A floor-cleaning robot needs a bearing carrier for each driven wheel, 600 a year. It sits on the outside of an 8 mm steel plate; all distances run outward from that plate's inner face. The plate has a 56.3 mm hole, whose first 3.5 mm are taken by a gearmotor's pilot, and four M6 screws on a 76 mm circle pass through to the gearmotor. Two 6204 bearings (20 x 47 x 14) lie at 4 to 18 and 44 to 58 mm, followed by a 26 x 47 x 7 shaft seal. The wheel's hub begins at 70 mm, and up to 1,250 N acts at 91 mm. The floor is wet.

The wheel load acts 40 mm beyond the outer bearing, so that bearing carries 1,250 x 80 / 40 = 2,500 N. Both seats must be in line and square to the plate, which makes this a turned part. I choose 6061-T6, anodised against the wet.

A 56 mm pilot, 4 mm long, centres it in the plate's hole and stays 0.5 mm clear of the gearmotor's pilot. The flange is 90 mm across and 10 thick. The barrel behind it is 58 mm, which leaves 5.5 mm of wall round the outer bearing and 4 mm beside the M6 heads.

The seats are bored to 46.99 mm for a light press. Between them the bore narrows to 41 mm, so each bearing stops on a 3 mm shoulder. The outer seat is 22 mm long and takes the seal as well. The barrel ends at 66 mm, 4 mm short of the turning hub.

The model, in CadQuery:

```python
"""Axle housing."""

import cadquery as cq

DRIVE_T = 8
DRIVE_PILOT = 56
DRIVE_PCD = 76

CLEAR = {3: 3.4, 4: 4.5, 5: 5.5, 6: 6.6, 8: 9}


def stepped(z, *lands, edge=0.5, hollow=False):
    """A profile of lands (diameter, length), with its ends chamfered."""
    points, way = [], 1 if hollow else -1
    for d, length in lands:
        points += [(d, z), (d, z + length)]
        z += length
    (d0, z0), (d1, z1) = points[0], points[-1]
    return [(d0 + way * 2 * edge, z0), (d0, z0 + edge), *points[1:-1], (d1, z1 - edge), (d1 + way * 2 * edge, z1)]


outside = stepped(4, (DRIVE_PILOT, 4), (90, 10), (58, 48))
inside = stepped(4, (46.99, 14), (41, 26), (46.99, 22), hollow=True)

housing = (
    cq.Workplane("XZ")
    .polyline([(d / 2, z) for d, z in outside + inside[::-1]])
    .close()
    .revolve(360, (0, 0), (0, 1))
)

holes = (
    cq.Workplane("XY", origin=(0, 0, DRIVE_T))
    .polarArray(DRIVE_PCD / 2, 45, 360, 4)
    .circle(CLEAR[6] / 2)
    .extrude(10)
)

result = housing.cut(holes)
```
